This fitting closes the port under the front of an underwater vehicle's hull, and lets a depth sensor feel the sea.

- Port: 30.4 mm hole with a flat 13.65 from its centre, in a wall 4.5 thick. Outside it has a seat 36.2 wide and 1.55 deep for a 31 x 2 O-ring.
- An M30 x 1.5 nut holds the fitting from inside.
- Sensor: a body 9.9 in diameter and 6 long, with a 2.9 mm tube 3 long toward the water. It is bonded in from inside.
- The closed hull is pumped down through this fitting for a leak test, then shut with an M4 sealing screw whose head is 8 mm across.
- A 12.7 mm rod crosses 13 below the seat, its axis 5 ahead of the port's, so a driver can come only from behind it. The port's flat faces forward.
- 30 m depth, fresh and sea water; 200 a year.

The fitting has a thread, a sealing face and a round pocket on one axis, so I turn it from 6061 aluminium and anodise it against sea water. The 40 mm head covers the 36.2 seat all round and squeezes the O-ring in it.

The stem is 11 long. The nut starts 4.5 below the head, which leaves it 6.5 mm of stem. A milled flat, 13.5 from the axis, keys the stem in the port with 0.15 of play, so the plug can't turn while the nut is tightened.

The sensor sits in a 10 mm pocket, 6 deep, behind a 3 mm hole. A nose 12 across and 4 high surrounds that hole. Head and nose together stand 12 high, and so pass the rod. The M4 vent is 10.5 from the axis on the side opposite the flat. That puts it behind the rod, where the driver reaches it, and its screw head clears the nose by 0.5.

The model, in CadQuery:

```python
"""Sensor plug, drawn head up: z = 0 is the head's sealing face. On the vehicle +z points down, out of the hull, and +x forward."""

import cadquery as cq

PORT_D = 30
FITTING_D = 40
SENSOR_HEAD = 8
SENSOR_STEM = 11
KEY_FLAT = 13.5
KEY_END = 1.2
NOSE_D, NOSE_H, SENSOR_D, SENSOR_H, SENSOR_HOLE = 12, 4, 10, 6, 3
VENT_X = -10.5  # opposite the flat, and so aft of the cross rod


def fitting_profile(head, stem, nose=False):
    """Head above z = 0, threaded stem below."""
    r, crest = FITTING_D / 2, PORT_D / 2
    top = [(NOSE_D / 2, head), (NOSE_D / 2, head + NOSE_H - 1), (NOSE_D / 2 - 1, head + NOSE_H), (0, head + NOSE_H)] if nose else [(0, head)]
    return [(0, -stem), (crest - 1, -stem), (crest, 1 - stem), (crest, 0), (r, 0), (r, head - 1), (r - 1, head), *top]


def fitting_blank(head, stem, nose=False):
    flat = cq.Workplane("XY").box(PORT_D, PORT_D, stem, centered=(False, True, False)).translate((KEY_FLAT, 0, -KEY_END - stem))
    return (
        cq.Workplane("XZ")
        .polyline(fitting_profile(head, stem, nose))
        .close()
        .revolve(360, (0, 0, 0), (0, 1, 0))
        .cut(flat)
    )


result = (
    fitting_blank(SENSOR_HEAD, SENSOR_STEM, nose=True)
    .faces(">Z")
    .workplane(origin=(0, 0, 0))
    .hole(SENSOR_HOLE)
    .faces("<Z")
    .workplane(origin=(0, 0, 0))
    .circle(SENSOR_D / 2)
    .cutBlind(-SENSOR_H)
    .faces(">Z")
    .workplane(origin=(0, 0, 0))
    .pushPoints([(VENT_X, 0)])
    .hole(4)  # M4 vent, for the vacuum test
)
```
